This is the bed of a 200 mm motor-driven slide, 1,200 a year, and the whole slide may weigh 3.2 kg. Measure x from its motor end, y from its middle and z from the machine bed: two rails, 12 wide and 254 long, start at x 45, y ±22, z 19.5, with M3 screws every 25 from x 66 that reach 4.5 mm down. Upright plates close the ends at x 0 and 300, each with M5 screws at y ±10 and ±30, z 10, and 4 x 10 dowels at y ±19, z 15.5. A bearing block, 15 x 80, stands at x 32.5, z 19.5 and takes 1,270 N along x at z 45; its M5 screws come from below at (30, -19), (32.5, 0) and (35, 19), its dowels sit at (36.5, -19) and (28.5, 19). The slide is held by M5 nuts for 6 mm slots, y ±30 below, and limit switches go on both sides.

Slots for nuts and switches run the whole length, and 1,200 bases use 360 m a year, so I extrude a section of our own in 6063-T6. It is 80 x 20 mm and hollow, about 0.65 kg against 1.3 kg solid.

Three 8 mm thick walls lie under the top, at y -20, 0 and 20. They give the M3 rail screws their full 4.5 mm of thread and take the block's screws and dowels. Counterbores of 9 mm from below stop at z 12, so each block screw clamps 7.5 mm of metal.

The rail seats are milled 0.5 mm deep, each with a shoulder on its inner side to set the rail straight. The block's seat is cut at the same level, with 0.1 mm of play each side.

Four round cores in the section become the M5 end threads, 15 mm deep. Cores wander in extrusion, so reamed dowel holes locate the end plates. Ends, seats and the holes in them are cut in one set-up.

The model, in CadQuery:

```python
"""Base."""

import math
import cadquery as cq

CLEAR = {3: 3.4, 4: 4.5, 5: 5.5}
DRILL_POINT = 140
EDGE = 0.3  # broken edges, mouths of small holes
DOWEL_D, DOWEL_L = 4, 10  # ISO 2338, two for each upright, half of each pressed into the base
DOWEL_SEAT_D = DOWEL_D - 0.02
DOWEL_DRILL_D = 3.8
DOWEL_IN = DOWEL_L / 2
BASE_L, BASE_W, BASE_H, BASE_R = 300, 80, 20, 1.5
CELL_YS = (-30, -10, 10, 30)
FOOT_SLOT_YS, HOLLOW_W = CELL_YS[::3], 7.2  # below, only the outer cells have slots, and the inner ones hollows
SLOT_W, SLOT_LIP = 6.2, 1.8
SLOT_ROOM, SLOT_KNEE, SLOT_DEPTH = 10.5, 3.2, 6
DIE_R = 0.4
CORE_D, CORE_Z = 4.2, BASE_H / 2
PAD_YS, PAD_T = (-20, 0, 20), 8  # thick walls between the top slots carry rails, bearing block and dowels
SEAT_DEPTH = 0.5  # milled rail seats, each with a shoulder on its inner side
BLOCK_SEAT_PLAY = 0.1  # on each side of the bearing block, whose seat is level with the rails'
DOWEL_Y, DOWEL_Z = 19, 15.5
END_TAP = 15
RAIL_X, RAIL_Y, RAIL_Z = 45, 22, BASE_H - SEAT_DEPTH
RAIL_W = 12
RAIL_FIRST, RAIL_PITCH, RAIL_HOLES = 21, 25, 10
RAIL_HOLE_XS = [RAIL_X + RAIL_FIRST + k * RAIL_PITCH for k in range(RAIL_HOLES)]
BLOCK_X, BLOCK_T = 25, 15
BLOCK_MID, BLOCK_Z = BLOCK_X + BLOCK_T / 2, RAIL_Z
BLOCK_SINK_D = 9
BLOCK_SCREW_X = 2.5
BLOCK_DOWEL_X = 4
BLOCK_SCREWS = [(s * BLOCK_SCREW_X, s * DOWEL_Y) for s in (-1, 0, 1)]
BLOCK_DOWELS = [(-s * BLOCK_DOWEL_X, s * DOWEL_Y) for s in (-1, 1)]


def turned(outline):
    """A solid of revolution about Z from (radius, z) corners."""
    return cq.Workplane("XZ").polyline(outline).close().revolve(360, (0, 0), (0, 1)).val()


def hole(*steps, mouth=EDGE, point=False):
    """The room of a hole along -Z: (diameter, depth) steps under a chamfered mouth."""
    outline, top = [(0, 0), (steps[0][0] / 2 + mouth, 0)], mouth
    for d, depth in steps:
        outline += [(d / 2, -top), (d / 2, -depth)]
        top = depth
    tip = d / 2 / math.tan(math.radians(DRILL_POINT / 2)) * point
    return turned([*outline, (0, -depth - tip)])


def reamed(d, depth, drilled=None):
    """A dowel's hole; the step at the end of the reamed length stops the dowel."""
    return hole((d, depth), (DOWEL_DRILL_D, drilled or depth + 1), point=not drilled)


SLOT_FLOOR = SLOT_ROOM / 2 - (SLOT_DEPTH - SLOT_KNEE)


def base_section():
    slot = [(SLOT_W / 2, -1), (SLOT_W / 2, SLOT_LIP), (SLOT_ROOM / 2, SLOT_LIP), (SLOT_ROOM / 2, SLOT_KNEE), (SLOT_FLOOR, SLOT_DEPTH)]
    hollow = [(HOLLOW_W / 2, SLOT_LIP), (HOLLOW_W / 2, SLOT_DEPTH + SLOT_FLOOR - HOLLOW_W / 2), (SLOT_FLOOR, SLOT_DEPTH)]
    under_pad = [(SLOT_KNEE, SLOT_LIP), (SLOT_KNEE, CORE_Z - SLOT_ROOM / 2), (SLOT_DEPTH, CORE_Z - SLOT_FLOOR), (SLOT_DEPTH, BASE_H - PAD_T)]
    both = lambda half: [*half, *((-y, z) for y, z in reversed(half)), half[0]]
    outer = lambda v: abs(v.Center().x) > BASE_W / 2 - 0.01 and abs(v.Center().y - CORE_Z) > CORE_Z - 0.01
    return (
        cq.Sketch()
        .push([(0, BASE_H / 2)])
        .rect(BASE_W, BASE_H)
        .push([(y, 0) for y in FOOT_SLOT_YS])
        .polygon(both(slot), mode="s")
        .push([(y, BASE_H) for y in CELL_YS])
        .polygon(both(slot), angle=180, mode="s")
        .push([(-BASE_W / 2, CORE_Z)])
        .polygon(both(slot), angle=-90, mode="s")
        .push([(BASE_W / 2, CORE_Z)])
        .polygon(both(slot), angle=90, mode="s")
        .push([(y, 0) for y in CELL_YS if y not in FOOT_SLOT_YS])
        .polygon(both(hollow), mode="s")
        .push([(y, 0) for y in PAD_YS])
        .polygon(both(under_pad), mode="s")
        .reset()
        .vertices()
        .filter(lambda v: not outer(v))
        .fillet(DIE_R)
        .reset()
        .vertices()
        .filter(outer)
        .fillet(BASE_R)
        .reset()
        .push([(y, CORE_Z) for y in CELL_YS])
        .circle(CORE_D / 2, mode="s")
        .reset()
    )


base = cq.Workplane("YZ").placeSketch(base_section()).extrude(BASE_L)
block_seat = cq.Workplane("XY", origin=(BLOCK_MID, 0, BLOCK_Z))
base = base.cut(block_seat.box(BLOCK_T + 2 * BLOCK_SEAT_PLAY, BASE_W, SEAT_DEPTH, centered=(True, True, False)))
base = base.cut(  # seats for two MGN12 rails
    cq.Workplane("XY", origin=(BLOCK_MID, 0, RAIL_Z))
    .pushPoints([(0, s * RAIL_Y) for s in (-1, 1)])
    .box(BASE_L, RAIL_W, SEAT_DEPTH, centered=(False, True, False), combine=False)
)
base = base.cut(
    cq.Workplane("XY", origin=(0, 0, RAIL_Z))
    .pushPoints([(x, s * RAIL_Y) for x in RAIL_HOLE_XS for s in (-1, 1)])
    .eachpoint(hole((3, PAD_T)), True)
)

# The bearing block is dowelled, and bolted from below
base = base.cut(block_seat.pushPoints(BLOCK_DOWELS).eachpoint(reamed(DOWEL_SEAT_D, DOWEL_IN, PAD_T), True))
base = base.cut(
    cq.Workplane(cq.Plane((BLOCK_MID, 0, 0), (1, 0, 0), (0, 0, -1)))
    .pushPoints([(x, -y) for x, y in BLOCK_SCREWS])
    .eachpoint(hole((BLOCK_SINK_D, BASE_H - PAD_T), (CLEAR[5], BASE_H)), True)
)

for x, way in ((0, -1), (BASE_L, 1)):
    base = base.cut(
        cq.Workplane(cq.Plane((x, 0, CORE_Z), (0, 1, 0), (way, 0, 0)))
        .pushPoints([(y, 0) for y in CELL_YS])
        .eachpoint(hole((5, END_TAP)), True)
    )
    base = base.cut(
        cq.Workplane(cq.Plane((x, 0, DOWEL_Z), (0, 1, 0), (way, 0, 0)))
        .pushPoints([(s * DOWEL_Y, 0) for s in (-1, 1)])
        .eachpoint(reamed(DOWEL_SEAT_D, DOWEL_IN), True)
    )

result = base
```
